- Hand of a toy robot: carries a pen of 8 mm and 5 g, and can be turned about the forearm by a child.
- Datum: the end face of the forearm, going into its socket. The bore is 5.6 mm for the first 2.6 mm, then narrows from 4.15 to 3.95 mm, and ends at a ledge 12.3 mm in.
- Beyond the ledge is a free space 5 mm long and 7.2 mm wide.
- A rubber ring of 1 mm cord and 4 mm bore sits in the wide part of the socket and gives the friction.
- The hand's centre is 9 mm outside the end face. With the arm hanging, the floor is 9.5 mm below that centre.
- A child may tug it sideways with about 6 N.
- It is fitted by hand without tools and isn't taken off again. Annual need: 200,000.

The pen asks for a ring: 8.4 mm bore, 14.8 mm outside, 12.4 mm wide. It is open below by 6.4 mm, so an 8 mm pen goes in endways and can't drop through. It isn't clamped and can slide out if tilted. The ring is canted 16 degrees.

Ring and peg are one ABS moulding, parted through the middle. The peg's end is split by a 1.6 mm gap into two prongs 7.8 mm long. Each carries a 0.45 mm barb that snaps behind the ledge. The strain is about 3 × 0.7 × 0.45/7.8² = 1.6%, acceptable for one assembly, and the gap has room for both prongs to bend.

At the mouth a journal of 5.45 mm, 1.1 mm long, runs in the 5.6 mm bore. It supports the peg there, and the rubber ring sits behind it. But a sideways tug acts 9 mm outside the socket and tilts the peg, which presses the split end against the bore with up to 6 × 9.5/11.8 = 4.8 N, so that needs a test.

CAD program (CadQuery, mm):

```python
"""Claw. The origin is the centre of its ring, the pen lies along Y, and Z points into the forearm, whose end face is at Z = 9."""

from math import cos, radians, sin
import cadquery as cq

SEAM = 0.1
SIDES = (1, -1)  # left, right
RING_CORD = 1
RING_GROOVE = 1.5
RING_SQUEEZE = 0.2
FORE_L = 38.8
FORE = [(5.6, 4.1, 4.1), (11, 5, 4.6), (17, 5.2, 4.7), (23.5, 4.8, 4.4), (29.8, 3.8, 3.6)]  # down from the elbow, half width, half thickness
WRIST_D = 4
WRIST_END_D = 3.8
WRIST_DOWN = 17.5
WRIST_SEAT_D, WRIST_JOURNAL = WRIST_D + 2 * (RING_CORD - RING_SQUEEZE), 1.1  # a journal ahead of the rubber ring supports the peg at the socket's mouth
WRIST_BARB, BARB_L, PRONG_L, PRONG_GAP = 0.45, 2.4, 7.8, 1.6
CLAW_R, CLAW_BORE, CLAW_W, CLAW_GAP, CLAW_CANT, CLAW_COLLAR_D = 7.4, 4.2, 12.4, 6.4, 16, 5
PLAY = 0.15


def turned(profile):
    """A body of revolution from corners given as radius and distance along Z."""
    return cq.Workplane("XZ").polyline(profile).close().revolve(360, (0, 0, 0), (0, 1, 0))


def jaws(y, slim):
    """A section of the claw: a ring, open downward, with round finger tips."""
    out, inner = CLAW_R - slim, CLAW_BORE + slim * 0.4
    tip, reach, drop = 1.25 - slim * 0.6, CLAW_GAP / 2 + 1.25, -4.3
    at = lambda x, z: cq.Vector(x, y, z)
    edges = []
    for s in SIDES:
        a, b = at(s * (reach + tip * 0.7), drop - tip * 0.7), at(s * (reach - tip), drop + 0.2)
        edges.append(cq.Edge.makeSpline([at(s * out, 0), a], tangents=[cq.Vector(0, 0, -1), cq.Vector(-s * 0.7, 0, -0.7)]))
        edges.append(cq.Edge.makeThreePointArc(a, at(s * (reach - tip * 0.4), drop - tip * 0.9), b))
        edges.append(cq.Edge.makeSpline([b, at(s * inner, 0)], tangents=[cq.Vector(s * 0.2, 0, 1), cq.Vector(0, 0, 1)]))
    edges += [cq.Edge.makeThreePointArc(at(r, 0), at(0, r), at(-r, 0)) for r in (out, inner)]
    return cq.Wire.assembleEdges(edges)


collar, catch, r = FORE_L - FORE[-1][0], FORE_L - WRIST_DOWN + SEAM, WRIST_D / 2

left, right = [
    cq.Solid.makeLoft([jaws(s * CLAW_W / 2 * t, slim) for t, slim in ((0, 0), (0.33, 0.08), (0.67, 0.27), (1, 0.6))])
    for s in SIDES
]
claw = cq.Workplane(obj=left).union(cq.Workplane(obj=right)).rotate((0, 0, 0), (0, 1, 0), -CLAW_CANT)

claw = claw.union(turned([
    (0, CLAW_R - 1.5),
    (CLAW_COLLAR_D / 2 + 0.3, CLAW_R - 1.5),
    (CLAW_COLLAR_D / 2, collar),
    (r, collar),
    (r, collar + WRIST_JOURNAL + RING_GROOVE + 0.5),
    (WRIST_END_D / 2, catch),
    (0, catch),
]))
journal = (WRIST_SEAT_D - PLAY) / 2
claw = claw.union(turned([
    (0, collar),
    (journal, collar),
    (journal, collar + WRIST_JOURNAL - 0.2),
    (journal - 0.2, collar + WRIST_JOURNAL),
    (0, collar + WRIST_JOURNAL),
]))

# Split end of the peg. Each barb is an arc of the socket's bore, which it fills when its prong is bent in
barb = (WRIST_END_D + PLAY) / 2
nose = turned([
    (0, catch),
    (barb, catch),
    (barb, catch + 0.4),
    (barb - WRIST_BARB - 0.3, catch + BARB_L),
    (0, catch + BARB_L),
])
for s in SIDES:
    claw = claw.union(nose.translate((s * WRIST_BARB, 0, 0)))
slot = (
    cq.Workplane("XZ", origin=(0, 0, catch - PRONG_L + PRONG_GAP / 2))
    .moveTo(PRONG_GAP / 2, 0)
    .lineTo(PRONG_GAP / 2 + 0.6, 50)
    .lineTo(-PRONG_GAP / 2 - 0.6, 50)
    .lineTo(-PRONG_GAP / 2, 0)
    .threePointArc((0, -PRONG_GAP / 2), (PRONG_GAP / 2, 0))
    .close()
    .extrude(4, both=True)
)
claw = claw.cut(slot)

middle = (CLAW_R + CLAW_BORE) / 2 - 0.2
marks = (
    cq.Workplane("XZ", origin=(0, -CLAW_W / 2 + 0.12, 0))
    .pushPoints([(middle * sin(radians(a - CLAW_CANT)), middle * cos(radians(a - CLAW_CANT))) for a in (-115, -40, 40, 115)])
    .circle(1.3 / 2)
    .extrude(1 + 0.12)
)
claw = claw.cut(marks)  # ejector marks

result = claw
```
